At 60,000 rpm, clockwise seen from the inlet, this rotor carries all the moving blades of a turbomolecular pump, in high vacuum and at up to 90 °C. Heights are from its underside, which rests on a hub Ø26.
- Shaft: ground seat Ø12.035 up to 44, then Ø7.5.
- Fixed blade rows: undersides at 8, 16, 24 and 32, each 3.1 high; then at 40 and 52, each 5 high. Their bores are Ø50. Rings of bore Ø104 surround the blades.
- Four magnet rings, 28 × 23 × 3, and a keeper Ø28 × 2 are shrunk into its top, starting at 52. The brittle magnets must stay in compression.
- A fixed post, up to Ø22, hangs inside from 45.5 upward. A fixed nut Ø32 starts at 68.2.

Nitrogen speed of 220 L/s is set at the top; compression is made lower down. Balance must be trimmed from above. We build 1,500 a year.

The hub decides the material. Blade pull at the longest root is density × ω² × (0.0515² − 0.024²) / 2 = 115 MPa, which 6061-T6 would bear. But at the magnet seat the hoop stress at full speed is about 57 from the hub's own spin + 46 from the top blades + 75 from the shrink fit = 178 MPa. At the balance holes about 120 is left, and a hole trebles it to 360, past the 276 at which 6061-T6 yields. So I use 7075-T6, which yields at about 500, turned and then five-axis milled.

Seven rows fit below, between and above the fixed ones, about 1 mm from them. The top row has 16 blades at 40°, 8 high, for speed. Then come 24 at 30°, 32 at 25°, and four rows of 32 at 20° for compression.

Tips at Ø103 leave 0.5 to the rings, and the Ø48 hub leaves 1 to the stators. Blades are 0.8 thick: at the Ø72 roots the gap is 226 / 32 × sin 20° − 0.8 = 1.6, which passes a 1.5 cutter.

The magnet seat is Ø27.9, 0.1 tight, inside a hub wall of 10. Below it a Ø24 well clears the post. Eight M3 holes in the top take balance screws; they raise the local stress, which needs a start-stop test.

The model, in FreeCAD:

```python
"""Rotor. Here z = 0 is the pump's underside; the rotor's own underside, the brief's datum, is at ROTOR_Z = 101."""

import FreeCAD as App
import Part
from FreeCAD import Vector
from math import cos, radians, sin

M3 = (3, 0.5)
SPIGOT_TOP = 73
DRAG_PITCH = 8
DRAG_STAGES = 3
OUTLET_Z = 109
OUTLET_PITCH = 8
OUTLET_ROWS = 4
INLET_Z = OUTLET_Z + OUTLET_ROWS * OUTLET_PITCH
INLET_H = 5
DRAG_TOP = SPIGOT_TOP + DRAG_STAGES * DRAG_PITCH
ROTOR_D, HUB_D, ROTOR_Z, ROTOR_TOP, WELL_Z, BLADE_T = 103, 48, DRAG_TOP + DRAG_PITCH / 2, 167, 145, 0.8
ROWS = [*[(OUTLET_Z - 4 + i * OUTLET_PITCH, 3, 72, 32, 20) for i in range(OUTLET_ROWS)],
        (INLET_Z - 4, 3, 60, 32, 25),
        (INLET_Z + INLET_H + 1, 5, 54, 24, 30),
        (ROTOR_TOP - 8, 8, HUB_D, 16, 40)]  # underside, height, root diameter, blades, angle
ROTOR_BORE = 12
WELL_D = 24
TRIM_TAP = 5
TRIM_R = 19.5
MAGNETS = 4
MAGNET_H = 3
OUTER_MAGNET = (23, 28)
KEEPER_H = 2
MAGNET_SEAT = OUTER_MAGNET[1] - 0.1  # still grips the brittle rings at full speed and 90 C
MAGNET_TOP = ROTOR_TOP - KEEPER_H
MAGNET_Z = MAGNET_TOP - MAGNETS * MAGNET_H
ROTOR_IN = [(ROTOR_BORE + 2 * 0.5, ROTOR_Z), (ROTOR_BORE, ROTOR_Z + 0.5), (ROTOR_BORE, WELL_Z),
            (WELL_D, WELL_Z), (WELL_D, MAGNET_Z), (MAGNET_SEAT, MAGNET_Z),
            (MAGNET_SEAT, ROTOR_TOP - 0.3), (MAGNET_SEAT + 2 * 0.3, ROTOR_TOP)]
OVERRUN = 1  # the top blades and the hub are faced off together at ROTOR_TOP
ORIGIN = Vector(0, 0, 0)
AXIS = Vector(0, 0, 1)


def polar(r, angle):
    return r * cos(radians(angle)), r * sin(radians(angle))


UPPER_TRIMS = [Vector(*polar(TRIM_R, angle), ROTOR_TOP) for angle in range(0, 360, 45)]


def turned(outside):
    """Revolves an outline into a solid."""
    outline = [(0, outside[0][1]), *outside, (0, outside[-1][1])]
    points = [Vector(d / 2, 0, z) for d, z in outline]
    return Part.Face(Part.makePolygon(points + points[:1])).revolve(ORIGIN, AXIS, 360)


def ring(d1, d2, z, height):
    small, large = sorted((d1, d2))
    base = Vector(0, 0, z)
    return Part.makeCylinder(large / 2, height, base).cut(Part.makeCylinder(small / 2, height, base))


def bore(d, depth, top):
    return Part.makeCylinder(d / 2, depth, top - Vector(0, 0, depth))


def core_size(thread):
    return round(thread[0] - thread[1], 1)


def tapped(thread, depth, top):
    return bore(thread[0], depth, top).fuse(bore(core_size(thread), depth + 3 * thread[1], top))


def blade(height, root_d, tip_d, angle, overrun=0):
    """A flat radial blade, standing on z = 0; with a positive angle its upper edge leads."""
    width = height / sin(radians(angle))
    plate = Part.makeBox(tip_d, width, BLADE_T, Vector(0, -width / 2, -BLADE_T / 2))
    plate.rotate(ORIGIN, Vector(1, 0, 0), -angle)
    plate.translate(Vector(0, 0, height / 2))
    # half a turn keeps the seam of the ring off the blade's tip
    envelope = ring(root_d, tip_d, 0, height + overrun).rotated(ORIGIN, AXIS, 180)
    return plate.common(envelope)


hub = Part.makeCylinder(HUB_D / 2, ROTOR_TOP + OVERRUN - ROTOR_Z, Vector(0, 0, ROTOR_Z))
rows = []
for z, height, root_d, count, angle in ROWS:
    overrun = OVERRUN if z + height == ROTOR_TOP else 0
    one = blade(height, root_d - 1, ROTOR_D, angle, overrun).translated(Vector(0, 0, z))
    blades = [one.rotated(ORIGIN, AXIS, i * 360 / count) for i in range(count)]
    if root_d > HUB_D:
        rows.append(ring(HUB_D - 2, root_d, z, height).multiFuse(blades).removeSplitter())
    else:
        rows.extend(blades)

part = hub.multiFuse(rows)
part = part.cut(Part.makeCylinder(ROTOR_D, 2 * OVERRUN, Vector(0, 0, ROTOR_TOP)))
part = part.cut(turned(ROTOR_IN))
for top in UPPER_TRIMS:
    part = part.cut(tapped(M3, TRIM_TAP, top))

result = part
Part.show(result)
```
